Wheel of the first gear stage in a robot's swivel drive. Heights count upward from the reducer input's top face.

- Input: a 58 mm recess, 4 deep, and six M6 threads on a 78 mm circle.
- Pinion: 20 teeth, module 2, 20°, axis 95 mm away, from −2 to 18 mm. Ratio 3.75.
- Bearing: 60 × 78 × 10, from 22 to 32 mm. Its housing hangs down to 22 mm and reaches out to radius 49.
- A fixed cable tube, 45 mm across, passes through the middle.
- 37 N m peak at 800 rpm, in grease.
- Backlash in the mesh may be 0.2 mm. Teeth can't be finished after hardening; round seats can be ground.
- 300 a year.

A ratio of 3.75 to a 20-tooth pinion gives 75 teeth. I make the wheel 16 mm wide, so the 20 mm pinion overlaps it by 2 mm on each side. Peak load at the teeth is 37 / 0.075 = 493 N, about 36 MPa in bending, so wear decides the material: 16MnCr5, turned, hobbed soft and case hardened.

Since the teeth stay as hardened, I cut them 0.1 mm thin. This wheel so gives half of the allowed backlash. Only the 58 mm spigot and the 60 mm bearing seat are ground.

The hub rises to 32 mm, with a 65 mm shoulder under the bearing. A 50 mm bore clears the cable tube by 2.5 mm all round. Only 6 mm lie between gear and bearing housing, and an M6 head is 6 high, so the heads are sunk by 6 mm.

CAD program (build123d, mm):

```python
"""Centre gear."""

import math
from typing import NamedTuple
from build123d import *

def polar(radius, angle, about=(0, 0)):
    return (about[0] + radius * math.cos(math.radians(angle)), about[1] + radius * math.sin(math.radians(angle)))


def ring(circle, count, start=0, about=(0, 0)):
    return [polar(circle / 2, start + 360 * k / count, about) for k in range(count)]


LEAD = 0.5
PLAY = 0.02
DRILL_POINT = 140
REAM_STOCK, REAM_ROOM = 0.25, 1  # the drill is so much smaller than the reamer, and goes so much deeper
PITCH = {3: 0.5, 4: 0.7, 5: 0.8, 6: 1, 8: 1.25, 10: 1.5, 12: 1.75, 14: 2, 16: 2}
CLEAR = {3: 3.4, 4: 4.5, 5: 5.5, 6: 6.6, 8: 9, 10: 11, 14: 15.5}
COUNTERBORE = {4: 8, 5: 9.5, 6: 11}
GROOVE_DEPTH = 1.55
SEAL_LEAD = (1.15, 2)  # 30 degrees, wide and deep, wherever an O-ring enters a bore
MODULE = 2
WHEEL_TEETH = 75
WHEEL_Z, WHEEL_WIDTH, WHEEL_SCREWS, WHEEL_PILOT, WHEEL_BORE = 182, 16, ring(78, 6), 58, 50
BACKLASH = 0.2  # half comes off each gear, in place of ground teeth
J1_BEARING = (60, 78, 10)
J1_BEARING_Z = 204
WAYS = {"+X": (1, 0, 0), "-X": (-1, 0, 0), "+Y": (0, 1, 0), "-Y": (0, -1, 0), "+Z": (0, 0, 1), "-Z": (0, 0, -1)}


class Cut(NamedTuple):
    """A machined feature. It opens toward way; its mouth lies at level on that axis, at the points given on the other two."""

    kind: str  # face, pad, bore, seat, lead, seal_seat, honed_seat, seal_lead, groove, drill, counterbore, ream, tap, sink or tick
    name: str
    way: str
    level: float
    points: list
    size: object  # a diameter; a pad's width and height
    depth: float = 0
    over: float = 0  # metal that stands above the mouth
    cored: float = 0  # the opening that is there already
    through: bool = False
    pitch: float = 0
    turn: float = 0  # all this is turned about Y, from +x toward +z,
    about: tuple = (0, 0)  # and its origin then set at this x and z


LEADS = {"seat": (LEAD, LEAD), "lead": (LEAD, LEAD), "seal_seat": SEAL_LEAD, "honed_seat": SEAL_LEAD, "seal_lead": SEAL_LEAD}


def spot(way, level, point):
    a, b = point
    return {"X": (level, a, b), "Y": (a, level, b), "Z": (a, b, level)}[way[1]]


def places(way, level, points):
    """A location at each point, its z along way."""
    return [Location(Plane(spot(way, level, p), x_dir=(0, 1, 0) if way[1] == "X" else (1, 0, 0), z_dir=WAYS[way])) for p in points]


def mouths(cut):
    return [Pos(cut.about[0], 0, cut.about[1]) * Rot(0, -cut.turn, 0) * place for place in places(cut.way, cut.level, cut.points)]


def core_hole(cut):
    """A tapped hole's pitch, tap drill and drilled depth."""
    pitch = cut.pitch or PITCH[cut.size]
    return pitch, round((cut.size - pitch) * 10 + 0.01) / 10, cut.depth + (0 if cut.through else 3 * pitch)


def drill_point(d):
    return d / 2 / math.tan(math.radians(DRILL_POINT / 2))


def turned(*outline):
    """The solid that an outline of (radius, z) sweeps about Z."""
    with BuildPart(mode=Mode.PRIVATE) as solid:
        revolve(Plane.XZ * outline_of(*outline), Axis.Z)
    return solid.part


def cutter(cut):
    """What one such feature takes away, with its mouth on z = 0."""
    top = cut.over + 0.01
    if cut.kind == "pad":
        with BuildPart(mode=Mode.PRIVATE) as pad:
            with BuildSketch(Plane.XY.offset(-cut.depth)):
                RectangleRounded(*cut.size, 5)
            extrude(amount=cut.depth + top)
        return pad.part
    r, end = cut.size / 2, -cut.depth
    if cut.kind == "tick":  # a V along the piece's Z, as long as its size
        return Box(cut.depth * math.sqrt(2), cut.size, cut.depth * math.sqrt(2), rotation=(0, 45, 0), mode=Mode.PRIVATE)
    if cut.kind == "tap":
        _, drill, deep = core_hole(cut)
        below = [(0, end)] if cut.through else [(drill / 2, end), (drill / 2, -deep), (0, -deep - drill_point(drill))]
        return turned((0, top), (r, top), (r, end), *below)
    if cut.kind == "sink":
        return turned((0, top), (r, top), (r, 0), (0, -r))
    if cut.kind in LEADS:
        wide, deep = LEADS[cut.kind]
        return turned((0, top), (r + wide, top), (r + wide, 0), (r, -deep), (r, min(end, -deep - LEAD)), (0, min(end, -deep - LEAD)))
    if cut.kind == "ream" and not cut.through:
        drill = round(cut.size) - REAM_STOCK
        return turned((0, top), (r, top), (r, end), (drill / 2, end), (drill / 2, end - REAM_ROOM), (0, end - REAM_ROOM - drill_point(drill)))
    pointed = cut.kind == "drill" and not cut.through
    return turned((0, top), (r, top), (r, end), (0, end - pointed * drill_point(cut.size)))


def machine(cuts):
    """Cuts the features into the part that is being built."""
    for cut in cuts:
        tool = cutter(cut)
        with Locations(*mouths(cut)):
            add(tool, mode=Mode.SUBTRACT)


def outline_of(*points):
    """A polygon; a third number rounds that corner."""
    with BuildSketch(mode=Mode.PRIVATE) as sketch:
        Polygon(*[corner[:2] for corner in points], align=None)
        for *corner, radius in [corner for corner in points if len(corner) == 3]:
            fillet(sketch.vertices().sort_by_distance(tuple(corner))[0], radius)
    return sketch.sketch


class Round(NamedTuple):
    """A turned piece about Z: its steps outside and inside, each (diameter, where it ends), upward from start; grooves are (start, width, root diameter)."""

    start: float
    outside: list
    inside: list = []
    grooves: list = []
    noses: dict = {}  # the outside edges at these heights have a longer lead-in, (wide, long)


def contour(start, steps, way=1, noses={}):
    """(radius, z) upward along the steps, with a lead-in on every edge that stands out; way is -1 in a bore."""
    points, sizes = [], [None] + [d for d, _ in steps] + [None]
    for k, (d, end) in enumerate(steps):
        low, high = (d > 0 and (other is None or way * (d - other) >= 4 * LEAD) for other in (sizes[k], sizes[k + 2]))
        first, last = (noses.get(z, (LEAD, LEAD)) for z in (start, end))
        points += [(d / 2 - way * first[0], start), (d / 2, start + first[1])] if low else [(d / 2, start)]
        points += [(d / 2, end - last[1]), (d / 2 - way * last[0], end)] if high else [(d / 2, end)]
        start = end
    return points


def revolved(piece):
    inside = contour(piece.start, piece.inside or [(0, piece.outside[-1][1])], -1)
    with BuildPart(mode=Mode.PRIVATE) as solid:
        with BuildSketch(Plane.XZ):
            Polygon(*contour(piece.start, piece.outside, 1, piece.noses), *inside[::-1], align=None)
            for start, width, root in piece.grooves:
                with Locations((root / 2, start)):
                    Rectangle(GROOVE_DEPTH + 1, width, align=Align.MIN, mode=Mode.SUBTRACT)
        revolve(axis=Axis.Z)
    return solid.part


def sunk_screws(name, way, level, points, size, thick, sunk):
    """Clearance holes through thick, counterbored for cap screws."""
    return [Cut("drill", name, way, level, points, CLEAR[size], thick, through=True), Cut("counterbore", name + ", heads", way, level, points, COUNTERBORE[size], sunk)]


def gear_teeth(teeth):
    """Involute teeth at 20 degrees, the first on +x."""
    pitch, base = MODULE * teeth / 2, MODULE * teeth / 2 * math.cos(math.radians(20))
    root, tip = pitch - 1.25 * MODULE, pitch + MODULE

    def half(radius):  # half a tooth's angle at that radius
        unwound = [math.tan(a) - a for a in (math.radians(20), math.acos(min(base / radius, 1)))]
        return math.degrees((math.pi * MODULE - BACKLASH) / (4 * pitch) + unwound[0] - unwound[1])

    radii = (root, pitch - MODULE / 2, pitch, pitch + MODULE / 2, tip)
    with BuildLine(mode=Mode.PRIVATE) as tooth:
        rising, falling = (Spline(*[polar(r, side * half(r)) for r in radii]) for side in (-1, 1))
        RadiusArc(rising @ 1, falling @ 1, -tip)
        RadiusArc(falling @ 0, polar(root, 360 / teeth - half(root)), -root)
    return Face(Wire([edge.rotate(Axis.Z, 360 * k / teeth) for k in range(teeth) for edge in tooth.edges()]))


def hobbed(blank, teeth, width):
    """What the hob takes from the rim of a blank."""
    with BuildPart(mode=Mode.PRIVATE) as gaps:
        extrude(Face(Wire.make_circle(blank / 2 + 1), [gear_teeth(teeth).outer_wire()]), amount=width, dir=(0, 0, 1))
    return gaps.part


WHEEL_TIP = MODULE * (WHEEL_TEETH + 2)
WHEEL_HUB = J1_BEARING_Z + J1_BEARING[2] - WHEEL_Z
WHEEL_PROFILE = Round(-3, [(WHEEL_PILOT - PLAY, 0), (WHEEL_TIP, WHEEL_WIDTH), (J1_BEARING[0] + 5, J1_BEARING_Z - WHEEL_Z), (J1_BEARING[0] + PLAY / 2, WHEEL_HUB)], [(WHEEL_BORE, WHEEL_HUB)])  # the bearing's seat is k5
WHEEL_CUTS = sunk_screws("gear screws", "+Z", WHEEL_WIDTH, WHEEL_SCREWS, 6, WHEEL_WIDTH, 6)

with BuildPart() as gear:
    add(revolved(WHEEL_PROFILE))
    add(hobbed(WHEEL_TIP, WHEEL_TEETH, WHEEL_WIDTH), mode=Mode.SUBTRACT)
    machine(WHEEL_CUTS)

result = gear.part
```
